This is the rotating seal of a vacuum feedthrough, two per unit, 600 a year. It stands still in a housing and seals on a ground steel shaft of 24.9 mm that turns at up to 300 rpm.

Measure from the seal's back, inward to the air side. The housing has a 35 mm pocket down to 1.5 mm, then a 29.6 mm bore down to 3.5 mm, then a land of 25.6 mm bore. An O-ring of 27 x 1.5 mm goes in the 29.6 mm bore.

Behind one of the two lies a ball bearing. Its outer ring, from 30.3 mm outward, rests on the seal; its inner ring, up to 27 mm, turns and must stay clear. Behind the other is a fixed lip of 27.5 mm bore. The air is dry and dusty, -0.98 to +3 bar, -25 to +80 °C. Drag has to stay low after a cold night.

Dry air and cold starts speak against a rubber lip, so the lip is graphite-filled PTFE and the O-ring behind it supplies the spring. At 300 rpm the lip rubs at 0.39 m/s.

The body is 27.2 mm outside. In the 29.6 mm bore that leaves 1.2 mm for the 1.5 mm cord, a 20% squeeze, which presses the thin wall onto the shaft.

A flange of 34.7 x 1.5 mm fills the pocket's depth. It is trapped between the housing and the bearing or lip behind it, so blow-off can't push the seal out. A relief of 29 mm, 0.3 mm deep, in its back clears the turning inner ring. Within the flange the bore opens as a cone to 25.7 mm, so only the lip rubs.

The whole ring is 3.4 mm long, 0.1 mm short of the land. It is turned from tube in one chucking so that lip, bore and flange run true to each other.

The part in FreeCAD (millimetres):

```python
"""Seal ring. Origin in the flange's back; the lip points to +Z."""

import FreeCAD as App
import Part
from FreeCAD import Vector

EDGE = 0.3
END_POCKET_D = 35
SEAL_FLANGE_T, SEAL_FLANGE_PLAY = 1.5, 0.3
SEAL_FLANGE_D = END_POCKET_D - SEAL_FLANGE_PLAY
SEAL_D, SEAL_L = 27.2, 3.4
SEAL_LAND_D = 24.9  # on the shaft, ground
SEAL_MOUTH_D = 25.7  # a cone under the flange, so that only the lip rubs
SEAL_RELIEF_D, SEAL_RELIEF = 29, 0.3  # clears the inner ring

profile = Part.makePolygon([
    Vector(SEAL_RELIEF_D / 2, 0, 0),
    Vector(SEAL_FLANGE_D / 2, 0, 0),
    Vector(SEAL_FLANGE_D / 2, 0, SEAL_FLANGE_T),
    Vector(SEAL_D / 2, 0, SEAL_FLANGE_T),
    Vector(SEAL_D / 2, 0, SEAL_L - EDGE),
    Vector(SEAL_D / 2 - EDGE, 0, SEAL_L),
    Vector(SEAL_LAND_D / 2 + EDGE, 0, SEAL_L),
    Vector(SEAL_LAND_D / 2, 0, SEAL_L - EDGE),
    Vector(SEAL_LAND_D / 2, 0, SEAL_FLANGE_T),
    Vector(SEAL_MOUTH_D / 2, 0, SEAL_RELIEF),
    Vector(SEAL_RELIEF_D / 2, 0, SEAL_RELIEF),
    Vector(SEAL_RELIEF_D / 2, 0, 0),
])
seal = Part.Face(profile).revolve(Vector(0, 0, 0), Vector(0, 0, 1), 360)

result = seal
Part.show(result)
```
